Between a pipette's thumb pusher and its ejector rod, this part halves the travel and doubles the force. It rolls between two facing racks of module 0.5 with 20° flanks, 8 mm wide, their pitch lines 6 mm apart and their tooth spaces 0.625 mm deep beyond those lines; one rack is fixed to the handle, and the other is pushed 12 mm with up to 35 N. Midway between them it carries a 1.5 mm steel pin, held in the rod's fork, whose gap is 8.4 mm; 20,000 a year are needed, and they go through steam at 121 °C.

Racks 6 mm apart with module 0.5 call for 6 / 0.5 = 12 teeth. The pusher's 12 mm moves the pin 6 mm and turns the pinion by 6 / 3 = 2 radians, or 115°.

The teeth decide the material. If one tooth takes the whole 35 N at its tip, 1.125 mm above a root 0.65 mm thick, the root sees 35 × 1.125 / (8 × 0.65² / 6) = 70 MPa. PVDF yields at about 50 MPa and would bend; PEEK carries it and also bears the steam.

The pinion uses the racks' full 8 mm of width, which leaves 0.2 mm a side in the fork. The pin carries both racks' forces, 70 N, and bears on the bore with only 70 / (8 × 1.5) = 6 MPa, so the plastic can run straight on the steel without a bush. The bore is 1.66 mm for free running, and the teeth are thinned by 0.05 mm so that they don't bind between two racks. It is injection moulded with the teeth in one half of the tool.

The model, in CadQuery:

```python
"""Ejector pinion."""

from math import acos, cos, pi, radians, sin, tan
import cadquery as cq

PIN_D = 1.5
MODULE = 0.5
PINION_TEETH = 12
PINION_W = 8
PINION_R = MODULE * PINION_TEETH / 2


def gear(module, teeth, tip):
    """Involute teeth, the first on +x, each thinned by a tenth of the module."""
    pitch_r, pressure = module * teeth / 2, radians(20)
    base, root = pitch_r * cos(pressure), pitch_r - 1.25 * module
    middle = (base + tip) / 2

    def flank(r, side, k):
        roll = acos(min(1, base / r))
        angle = (pi / 2 - 0.1) / teeth + tan(pressure) - pressure - tan(roll) + roll
        angle = 2 * pi * k / teeth + side * angle
        return r * cos(angle), r * sin(angle)

    wheel = cq.Workplane("XY").moveTo(*flank(root, -1, 0))
    for k in range(teeth):
        gap = 2 * pi * (k + 0.5) / teeth
        wheel = (
            wheel.lineTo(*flank(base, -1, k))
            .threePointArc(flank(middle, -1, k), flank(tip, -1, k))
            .lineTo(*flank(tip, 1, k))
            .threePointArc(flank(middle, 1, k), flank(base, 1, k))
            .lineTo(*flank(root, 1, k))
            .threePointArc((root * cos(gap), root * sin(gap)), flank(root, -1, k + 1))
        )
    return wheel.close()


pinion = (
    gear(MODULE, PINION_TEETH, PINION_R + MODULE)
    .extrude(PINION_W / 2, both=True)
    .faces(">Z")
    .workplane()
    .hole(PIN_D + 2 * 0.08)
)

result = pinion
```
